Each arm tube of a four-rotor spray drone is tied to the centre frame by one of these. Distances x run outward along the tube's axis from a point 195 mm from the aircraft's centre; y is level and z is up. The tube, 63.5 ±0.15 mm outside with a 1.2 mm wall, begins at x = 11 and has a level 6 mm cross hole at x = 32, which sets the rotor upright. The frame's two plates, 2.66 mm thick below and 3.42 mm above, face each other at z = ±37. Both are drilled 5.5 mm at x = 12 and 52, and 5 mm at x = 32, all at y = ±27. A landing leg hangs from the lower plate's 5.5 mm holes. Thrust of 490 N acts upward at x = 890. The aircraft is hosed down daily. Yearly need: 800.

Thrust puts 490 N × 858 mm = 420 N m into the frame. Over plates 74 mm apart that is a pull and a push of 5.7 kN.

The ring, the flats for the cross bolt and the four rails that meet the plates all run along the tube, so the part is sawn from a 6061-T6 extrusion, 95 mm long, then milled and anodised. Each rail takes two M5 threads, 10.5 mm deep. Between them is a 5 mm hole for a spring pin, which carries the plate force in shear: 2.8 kN a pin.

The bore is 63.7 mm and 85 mm deep. Its step stays 1 mm off the tube's end, so the reamed cross hole alone places the tube. The outer 32 mm is cut to a round sleeve with a 1.9 mm wall, slit above and below, so that a band clamp can close it on the tube.

CAD program (CadQuery, mm):

```python
"""Arm root."""

import cadquery as cq

SIDES = (1, -1)
SOCKET_BORE, SOCKET_DEEP, RAW_BORE = 63.7, 85, 62.2  # for drawn tube of 63.5 +-0.15
FITTED_D = 6
RING_D, SLEEVE_D = 69, 67.5
PAD_Y, PAD_W = 36, 12  # flats under the cross bolts
SLIT_W, SLIT_L = 5, 20
LEAD_IN = 0.5
ROOT_BLOCK, ROOT_L, ROOT_HALF = 63, 95, 37
ROOT_SCREW_X, ROOT_SCREW_Y, ROOT_RAIL_W, ROOT_BOLT_X = (12, 52), 27, 10, 32
ROOT_SCREW, ROOT_SCREW_DEEP = 5, 10.5
ROOT_RAIL_Z = 8
ROOT_PIN, ROOT_PIN_DEEP = (5, 10), 10  # spring pins, driven through the seated plates, take the arm's moment and give to holes 0.15 out of line
PITCH = {3: 0.5, 4: 0.7, 5: 0.8, 6: 1, 8: 1.25, 10: 1, 12: 1.5}


def core_drill(d):
    return round(d - PITCH[d] + 0.01, 1)


def root_profile():
    """An extruded tube socket with flats for the cross bolt, and rails above and below."""
    rails = (
        cq.Workplane("YZ")
        .rarray(2 * ROOT_SCREW_Y, ROOT_HALF + ROOT_RAIL_Z, 2, 2)
        .rect(ROOT_RAIL_W, ROOT_HALF - ROOT_RAIL_Z)
        .extrude(ROOT_L)
        .edges("|X")
        .fillet(1)
    )
    pads = cq.Workplane("YZ").rect(2 * PAD_Y, PAD_W).extrude(ROOT_L)
    bore = cq.Workplane("YZ").circle(RAW_BORE / 2).extrude(ROOT_L)
    return cq.Workplane("YZ").circle(RING_D / 2).extrude(ROOT_L).union(pads).union(rails).cut(bore)


def tube_socket(body, mouth, sleeve):
    """Bores the seat of an arm tube from its mouth; the end is cut round and slit for a band clamp."""
    seat = (
        cq.Workplane("XY")
        .polyline([
            (mouth - SOCKET_DEEP, 0),
            (mouth - SOCKET_DEEP, SOCKET_BORE / 2),
            (mouth - LEAD_IN, SOCKET_BORE / 2),
            (mouth, SOCKET_BORE / 2 + LEAD_IN),
            (mouth, 0),
        ])
        .close()
        .revolve(360, (0, 0, 0), (1, 0, 0))
    )
    slit = cq.Workplane("XY").box(SLIT_L, SLIT_W, 2 * SLEEVE_D).translate((mouth - SLIT_L / 2, 0, 0))
    waste = (
        cq.Workplane("YZ", origin=(mouth - sleeve, 0, 0))
        .circle(2 * SLEEVE_D)
        .circle(SLEEVE_D / 2)
        .extrude(sleeve)
    )
    return body.cut(seat).cut(slit).cut(waste)


def drill(body, points, d, deep):
    """Cuts holes into the rails from above and below."""
    for side in SIDES:
        holes = (
            cq.Workplane("XY", origin=(0, 0, side * ROOT_HALF))
            .pushPoints(points)
            .circle(d / 2)
            .extrude(-side * deep)
        )
        body = body.cut(holes)
    return body


ROOT_SCREWS = [(x, side * ROOT_SCREW_Y) for x in ROOT_SCREW_X for side in SIDES]
ROOT_PINS = [(sum(ROOT_SCREW_X) / 2, side * ROOT_SCREW_Y) for side in SIDES]

root = tube_socket(root_profile(), ROOT_L, ROOT_L - ROOT_BLOCK)

# A blind thread has three pitches of core hole below it.
root = drill(root, ROOT_SCREWS, ROOT_SCREW, ROOT_SCREW_DEEP)
root = drill(root, ROOT_SCREWS, core_drill(ROOT_SCREW), ROOT_SCREW_DEEP + 3 * PITCH[ROOT_SCREW])
root = drill(root, ROOT_PINS, ROOT_PIN[0], ROOT_PIN_DEEP)

cross_hole = cq.Workplane("XZ", origin=(ROOT_BOLT_X, PAD_Y, 0)).circle(FITTED_D / 2).extrude(2 * PAD_Y)
root = root.cut(cross_hole)

result = root
```
